We need the floor panel of a chest of drawers, 2,000 a year. It ties the two side walls to a leg frame, and passes about 480 N from each wall into that frame.

Datum: middle of the front edge, on the underside; y runs back.

Above: side walls 15 thick, centred at x ±392.5 and 385 deep. Their lower edges have 6 mm dowel holes at y 40 and 345, and 2.8 mm screw pilots at y 72 and 313.

Below: 20 mm aprons with 2.8 mm pilots at x 0 and ±230 on y 34 and 351, and at x ±366 on y 192.5. The legs, 42 across, are centred at x ±364, y 36 and 349.

Behind: a 3 mm back panel, fixed at x ±80 and ±240.

The outline is 800 x 385. The leg frame is fitted first, the walls after it. The ends are seen and touched.

The frame goes on before the walls, so its eight screws are driven down from above, and the four wall screws up from below. Those four lie outside the legs and aprons, where a screwdriver still reaches them.

I choose 15 mm MDF, routed and painted. All twelve are 4 x 40, which puts 25 mm into the aprons. The lower end edges are rounded at 6 mm. The wall screws come close to that rounding, so their countersinks are 1 mm deeper, which keeps the heads inside it.

Four dowel holes, 9 deep, locate the walls. Four 2 mm pilots in the middle of the rear edge take the back's screws.

The walls' centres lie 16.5 mm outboard of the short aprons' outer faces. That bends the panel very little: 480 x 16.5 / (385 x 15² / 6) = 0.5 MPa.

The model, in CadQuery:

```python
"""Bottom."""

import cadquery as cq

WIDTH = 800
DEPTH = 385
PANEL = 15
END_R = 6
SHEET = 3  # back and drawer bottoms
SIDE_X = (WIDTH - PANEL) / 2
DOWEL_YS, FIXING_YS = (40, DEPTH - 40), (72, DEPTH - 72)  # joints of sides to top and bottom
BACK_XS = (-240, -80, 80, 240)
DOWEL_D = 6
DOWEL_IN = 8
SCREW_D = 4
SCREW_PLAY = 0.5  # of a wood screw in its clearance hole
BACK_SCREW_L = 15
BACK_PILOT = 2
BOTTOM_SUNK = 1  # keeps the bottom's screw heads inside its rounded ends
SPARE = 1  # blind holes run on past what goes into them
LEG_INSET = 36
APRON_OUT = 2
LONG_SCREW_XS, SHORT_SCREW_Y = (-230, 0, 230), DEPTH / 2  # through the bottom into the aprons
LEG_X = WIDTH / 2 - LEG_INSET
APRON_X, APRON_YS = LEG_X + APRON_OUT, (LEG_INSET - APRON_OUT, DEPTH - LEG_INSET + APRON_OUT)
HANDS = (-1, 1)  # left, right
SIDE_FIXINGS = [(hand * SIDE_X, y) for hand in HANDS for y in FIXING_YS]
SIDE_DOWELS = [(hand * SIDE_X, y) for hand in HANDS for y in DOWEL_YS]
BASE_SCREWS = [(x, y) for y in APRON_YS for x in LONG_SCREW_XS] + [(hand * APRON_X, SHORT_SCREW_Y) for hand in HANDS]

top_face = cq.Workplane("XY", origin=(0, 0, PANEL))
under_face = cq.Workplane("YX")  # local x runs along the depth
back_face = cq.Workplane("ZX", origin=(0, DEPTH, 0))  # local x runs up the panel

bottom = (
    cq.Workplane("XY")
    .box(WIDTH, DEPTH, PANEL, centered=(True, False, False))
    .edges("|Y and <Z")
    .fillet(END_R)
    .copyWorkplane(top_face)
    .pushPoints(SIDE_DOWELS)
    .hole(DOWEL_D, DOWEL_IN + SPARE)
    .copyWorkplane(under_face)
    .pushPoints([(y, x) for x, y in SIDE_FIXINGS])
    .cskHole(SCREW_D + SCREW_PLAY, 2 * (SCREW_D + BOTTOM_SUNK), 90)
    .copyWorkplane(top_face)
    .pushPoints(BASE_SCREWS)
    .cskHole(SCREW_D + SCREW_PLAY, 2 * SCREW_D, 90)
    .copyWorkplane(back_face)
    .pushPoints([(PANEL / 2, x) for x in BACK_XS])
    .hole(BACK_PILOT, BACK_SCREW_L - SHEET + SPARE)
)

result = bottom
```
